200 a year of a nut that drives two metal ferrules onto a 22 mm tube, which passes right through it. Heights are from the end of the threaded body, positive away from it.

The stainless body has a 1 1/8-20 UN class 2A thread (pitch diameter 27.66 mm) from 0 down to -9.2, then a 26.8 mm neck to -12.0, where a 29.4 mm step begins. The front ferrule reaches 26 mm across and ends at +5.8. The back ferrule is 26 mm across from +7.1 to +8.4; its top then rises inward, 15 degrees off square, to +8.9 at its 22.2 mm bore. Keep it within 0.1 mm of the nut's own axis, even with the fitting lying on its side.

A spanner turns the nut 1.5 turns, 1.9 mm, past first contact, at up to 100 Nm and 25 kN of thrust. It must never bottom, and must come undone again for at least 15 refits. No grease is allowed. It sees air at up to 200 °C. Stay within 41 mm across and below +17.

A 32 mm hexagon bar gives the spanner flats directly, so I saw it from cold-drawn 316 and turn the rest. The hexagon is 13 mm high and 37 mm over its corners. The nut is 22.6 mm long and reaches +13.4.

Finger-tight, 9.2 mm of thread is engaged. Adding the 1.9 mm stroke gives 11.1 mm, so I thread 12 mm and keep 0.9 mm in hand; the skirt clears the step by as much. The thread runs out into a 27.3 mm cavity without a groove, which would thin the wall at the flats. Silver, 5 microns thick, stops it galling without grease.

A 26.1 mm pocket, 1.3 mm deep, centres the back ferrule within 0.05 mm, and a 35 degree cone lifts it in. The drive face matches the ferrule's 15 degrees. Behind it, a 4.5 mm lip with a 22.3 mm bore takes the 25 kN; I estimate 250 MPa there, so the stock needs a 500 MPa yield.

The part in CadQuery (millimetres):

```python
"""Nut. Open end on z = 0, which is 9.2 below the body's end when finger-tight; the cone under its lip drives the ferrules."""

from math import ceil, cos, radians, tan
import cadquery as cq

IN = 25.4

FLANGE_T = 5  # the body stands on a flange; MOUTH_Z, FRONT_Z, BACK_Z and NUT_Z count from its far face
TUBE_D = 22
BORE_D = TUBE_D + 0.3  # the tube passes right through
BODY_L = 12.6  # above the flange
THREAD_D, PITCH = 1.125 * IN, IN / 20  # 1 1/8-20 UN
MOUTH_D, MOUTH_ANGLE = 24.6, 20  # sealing cone for the stock 22 mm front ferrule
FERRULE_D, FERRULE_BORE = 26, TUBE_D + 0.2
FRONT_L = 8
FRONT_TIP_D = 23
SEAT_D, SEAT_ANGLE = 24.6, 45  # cams the back ferrule's nose inward
BACK_L = 4
BACK_TIP_D = 22.8
DRIVE_ANGLE = 15  # crown on which the nut bears
BORE_CHAMFER = 0.2  # leads the tube in
SKIRT_D, SKIRT_H = 30, 4.8
BEAD_H, BEAD_R = 1.3, 0.3
HEX_AF, HEX_H = 32, 13
COLLAR_D, COLLAR_H, COLLAR_R = 31.2, 3.5, 0.5
HEX_Z = SKIRT_H + BEAD_H
NUT_L = HEX_Z + HEX_H + COLLAR_H
LIP_T = 4.5  # guides the tube and bears the pull-up thrust of about 25 kN
CAVITY_D = THREAD_D - PITCH  # the thread's core size
POCKET_D, POCKET_L = FERRULE_D + 0.1, 1.3  # centres the back ferrule, so that the tube finds its way
LEAD_ANGLE = 35  # lifts a ferrule that lies to one side into the pocket
PULL_UP = 1.5 * PITCH  # 1 1/4 to 1 1/2 turns past finger-tight swage the ferrules onto a tube


def cone_length(large_d, small_d, angle):
    """Length of a cone between two diameters, with its side at an angle to the axis."""
    return (large_d - small_d) / 2 / tan(radians(angle))


DRIVE_Z = NUT_L - LIP_T - cone_length(POCKET_D, BORE_D, 90 - DRIVE_ANGLE)
POCKET_Z = DRIVE_Z - POCKET_L
CAVITY_L = POCKET_Z - cone_length(CAVITY_D, POCKET_D, LEAD_ANGLE)
MOUTH_Z = FLANGE_T + BODY_L
FRONT_Z = MOUTH_Z - cone_length(MOUTH_D, FRONT_TIP_D, MOUTH_ANGLE)
BACK_Z = FRONT_Z + FRONT_L - cone_length(SEAT_D, BACK_TIP_D, SEAT_ANGLE)
NUT_Z = BACK_Z + BACK_L - cone_length(POCKET_D, FERRULE_BORE, 90 - DRIVE_ANGLE) - DRIVE_Z
ENGAGED = MOUTH_Z - NUT_Z
NUT_THREAD_L = ceil(ENGAGED + PULL_UP + PITCH / 2)


def half_section(*corners):
    """Sketch beside the z axis, through corners given as (diameter, height)."""
    return cq.Workplane("XZ").polyline([(d / 2, z) for d, z in corners]).close()


skirt = cq.Workplane("XY").circle(SKIRT_D / 2).extrude(SKIRT_H)
collar = (
    cq.Workplane("XY", origin=(0, 0, SKIRT_H))
    .circle(COLLAR_D / 2)
    .extrude(NUT_L - SKIRT_H)
    .faces(">Z").edges().fillet(COLLAR_R)
    .faces("<Z").edges().fillet(BEAD_R)
)
hexagon = (
    cq.Workplane("XY", origin=(0, 0, HEX_Z))
    .polygon(6, HEX_AF / cos(radians(30)))
    .extrude(HEX_H)
)
bore = half_section(
    (0, 0), (THREAD_D, 0), (THREAD_D, NUT_THREAD_L),
    (CAVITY_D, NUT_THREAD_L), (CAVITY_D, CAVITY_L),
    (POCKET_D, POCKET_Z), (POCKET_D, DRIVE_Z),
    (BORE_D, NUT_L - LIP_T), (BORE_D, NUT_L - BORE_CHAMFER),
    (BORE_D + 2 * BORE_CHAMFER, NUT_L), (0, NUT_L),
).revolve(360, (0, 0, 0), (0, 1, 0))

nut = skirt.union(collar).union(hexagon).cut(bore)

result = nut
```
